- Closes the well under an upright shaft's bottom bearing and keeps the oil in. The case is often bolted down on this face, so nothing may stand below the base.
- Datum: the case's base, heights in mm.
- Bearing holder above: flat underside at 4.5, 72 across, with a 40 bore.
- Four M4 screws on a 61 circle go through cover and holder into the case, at 45° to its long side.
- Turning inside the bore: shaft end down to 4.0, a 28 nut down to 4.5, and washer tabs 32 across down to 9.5.
- Recess round it: 73 across.
- No bearing load; only the oil's weight.
- One per unit, 600 a year.

Little space lies between the shaft's end and the base, so the cover is dished. Its flange is 72 × 4 mm, and a 34 mm pocket leaves a 2.5 mm floor, 1 mm below the turning shaft. The pocket also clears the nut by 3 mm all round.

The outer face stays 0.5 mm above the base plane, and the M4 heads are countersunk. A machine bed therefore touches only the case.

A spigot 5 mm long centres the cover in the holder's 40 mm bore. Its groove, 1.15 mm deep, squeezes a 1.5 mm O-ring by 23%, so sealing doesn't depend on how hard the screws are tightened. Behind the groove, 1.85 mm of wall remains.

With no bearing load, plain C45 is ample. The cover is turned from bar, drilled, countersunk and blackened.

The part in CadQuery (millimetres):

```python
"""Cover, as fitted: z points up, and z = 0 is the flange's upper face, 4.5 mm above the case's base."""

import cadquery as cq

CLEARANCE = {3: 3.4, 4: 4.5}  # ISO 273
BEARING_30203 = (17, 40, 13.25, 12, 11)  # ISO 355: bore, outside, width, cone, cup
GROOVE_W = 2
GROOVE_DEPTH = 1.15
SLIP = 0.03
BREAK = 0.5
SMALL_CUP_D = BEARING_30203[1]
LOWER_D = 72
LOWER_T = 4
LOWER_PCD = 61
LOWER_SCREWS = 4
LOWER_M = 4
COVER_SPIGOT, COVER_BORE, COVER_FLOOR, COUNTERSINK_D = 5, 34, 2.5, 9.2


def groove(d, z, width=GROOVE_W, depth=GROOVE_DEPTH):
    """Ring that cuts a groove in the diameter d, centred on z; as it stands, for an O-ring."""
    return (
        cq.Workplane("XY", origin=(0, 0, z - width / 2))
        .circle((d + 1) / 2)
        .circle(d / 2 - depth)
        .extrude(width)
    )


cover = (
    cq.Workplane("XY")
    .circle(LOWER_D / 2)
    .extrude(-LOWER_T)
    .faces("<Z")
    .edges()
    .chamfer(BREAK)
    .faces(">Z")
    .workplane(origin=(0, 0, 0))
    .circle((SMALL_CUP_D - SLIP) / 2)
    .extrude(COVER_SPIGOT)
    .faces(">Z")
    .edges()
    .chamfer(BREAK)
    .faces(">Z")
    .workplane(origin=(0, 0, 0))
    .circle(COVER_BORE / 2)
    .cutBlind(-(COVER_SPIGOT + LOWER_T - COVER_FLOOR))
    .cut(groove(SMALL_CUP_D, COVER_SPIGOT / 2))
    .faces("<Z")
    .workplane(origin=(0, 0, 0))
    .polarArray(LOWER_PCD / 2, 45, 360, LOWER_SCREWS)
    .cskHole(CLEARANCE[LOWER_M], COUNTERSINK_D, 90)
)

result = cover
```
